This pinion drives a servo's output wheel, and at stall it carries the highest tooth load in the train: 205 N at the pitch circle, or 0.53 N m. It turns with a 49-tooth wheel that it must hold firmly, on a fixed 1.99 mm steel pin.

Measure heights from the top of the gear beneath it on the same pin. The output wheel has 42 teeth, module 0.4, 20°, shift -0.4, and lies from 0.15 to 4.15; centres are 11 mm apart and the ratio is 42:13. The 49-tooth wheel is 2 mm wide, overlaps the output wheel in plan, and begins at 4.65. A brass bush, 4 mm across, faces the top end at 7.05.

Unloaded speed is 194 rpm, both ways, in grease. Yearly need: 30,000.

With 205 N on a small tooth, flank pressure decides the material. I estimate about 1,600 MPa at stall if the load spreads evenly. The pin bends by some 2 mrad, though, which raises it to about 2,300 at one end of the teeth. A case of 58 HRC bears 2,400, so the pinion is 16MnCr5, hobbed and case-hardened, with little to spare.

It has 13 teeth of module 0.4, shifted by +0.4 to suit the output wheel. The full teeth run for 4.6 mm and cover the output wheel's whole width. Above a 2 mm bore, 1.26 mm of steel remains under the roots.

The 49-tooth wheel has to sit above the output wheel, so the stub points upward: 2 mm of the same teeth, cut down from 6.32 to 5.4 mm. They carry the torque in a matching hole, pressed on with 0.01 mm of interference, and the step below stops the wheel at 4.65. The press closes the bore a little, so it is honed to 2 H6 afterwards.

A plain collar, 3.6 mm across and 0.2 mm high, ends the part. It meets the bush before the wheel's face can. At 6.8 mm overall, the pinion has 0.25 mm of end play.

The model, in CadQuery:

```python
"""Third pinion, stub upward. Its underside is z = 0, which lies 0.05 above the top of the gear beneath.

THIRD_Z, FIRST_PINION_TOP and TRAIN_TOP are heights from the underside of the servo's case.
"""

import math
import cadquery as cq

MESH_3 = (0.3, 12, 49, 2.0, 0.4, 0.02)  # second to third gear
MESH_4 = (0.4, 13, 42, 4.0, 0.4, 0.02)  # third gear to output
PRESSURE_ANGLE = 20
PINION_BACKLASH = 0.01  # the rest comes off the wheel's teeth
THIRD_Z = 33.6
GREASE_GAP = 0.05
FIRST_PINION_TOP, TRAIN_TOP = 28.95, 35.8
THIRD_STUB_D = 5.4
THRUST_D = 3.6
STUB_LEAD = 0.2
BREAK = 0.1  # edge break of turned pieces
BORE_D, BORE_LEAD = 2, 0.15  # bore, honed to H6 once the wheel is pressed on, and the chamfer where the pin enters


def tan(degrees):
    return math.tan(math.radians(degrees))


def tip_d(module, teeth, shift, *_):
    return module * (teeth + 2 + 2 * shift)


def root_d(module, teeth, shift, *_):
    return module * (teeth - 2.5 + 2 * shift)


def pinion_of(mesh):
    return mesh[0], mesh[1], mesh[4], PINION_BACKLASH


def teeth_outline(module, teeth, shift, backlash, outside=None):
    """Involute teeth, the first of them centred on +x."""
    angle = PRESSURE_ANGLE
    base_r = module * teeth / 2 * math.cos(math.radians(angle))
    root_r, tip_r = root_d(module, teeth, shift) / 2, (outside or tip_d(module, teeth, shift)) / 2
    start_r = max(root_r, base_r)

    def flank(r, side, tooth=0):
        pressure = math.acos(base_r / max(r, base_r))
        half = (math.pi / 2 + 2 * shift * tan(angle) - backlash / module) / teeth + tan(angle) - math.radians(angle) - math.tan(pressure) + pressure
        turn = 2 * math.pi * tooth / teeth + side * half
        return r * math.cos(turn), r * math.sin(turn)

    radii = [start_r + (tip_r - start_r) * share for share in (0, 0.15, 0.4, 0.7, 1)]
    outline = cq.Workplane("XY").moveTo(*flank(root_r, -1))
    for tooth in range(teeth):
        if start_r > root_r:
            outline = outline.lineTo(*flank(start_r, -1, tooth))
        outline = (
            outline.spline([flank(r, -1, tooth) for r in radii[1:]], includeCurrent=True)
            .threePointArc(flank(tip_r, 0, tooth), flank(tip_r, 1, tooth))
            .spline([flank(r, 1, tooth) for r in radii[-2::-1]], includeCurrent=True)
        )
        if start_r > root_r:
            outline = outline.lineTo(*flank(root_r, 1, tooth))
        outline = outline.threePointArc(flank(root_r, 0, tooth + 0.5), flank(root_r, -1, tooth + 1))
    return outline.close()


def led_bore(section):
    """A tube's section with a chamfer at the lower end of its bore."""
    r = section[0][0]
    return [(r + BORE_LEAD, 0), *section[1:], (r, BORE_LEAD)]


THIRD_PINION_Z = FIRST_PINION_TOP + GREASE_GAP


def third_pinion_section():
    """Stub upward, ending in a thrust collar."""
    r, tip, stub = BORE_D / 2, tip_d(*pinion_of(MESH_4)) / 2, THIRD_STUB_D / 2
    shoulder, length = THIRD_Z - THIRD_PINION_Z, TRAIN_TOP - THIRD_PINION_Z
    end = shoulder + MESH_3[3]
    return [(r, 0), (tip - BREAK, 0), (tip, BREAK), (tip, shoulder), (stub, shoulder), (stub, end - STUB_LEAD), (stub - STUB_LEAD, end), (THRUST_D / 2, end), (THRUST_D / 2, length), (r, length)]


mesh = MESH_4
section = third_pinion_section()

blank = cq.Workplane("XZ").polyline(led_bore(section)).close().revolve(360, (0, 0, 0), (0, 1, 0))

result = (
    teeth_outline(*pinion_of(mesh), outside=tip_d(*pinion_of(mesh)) + 0.02)
    .extrude(max(z for _, z in section))
    .intersect(blank)
)
```
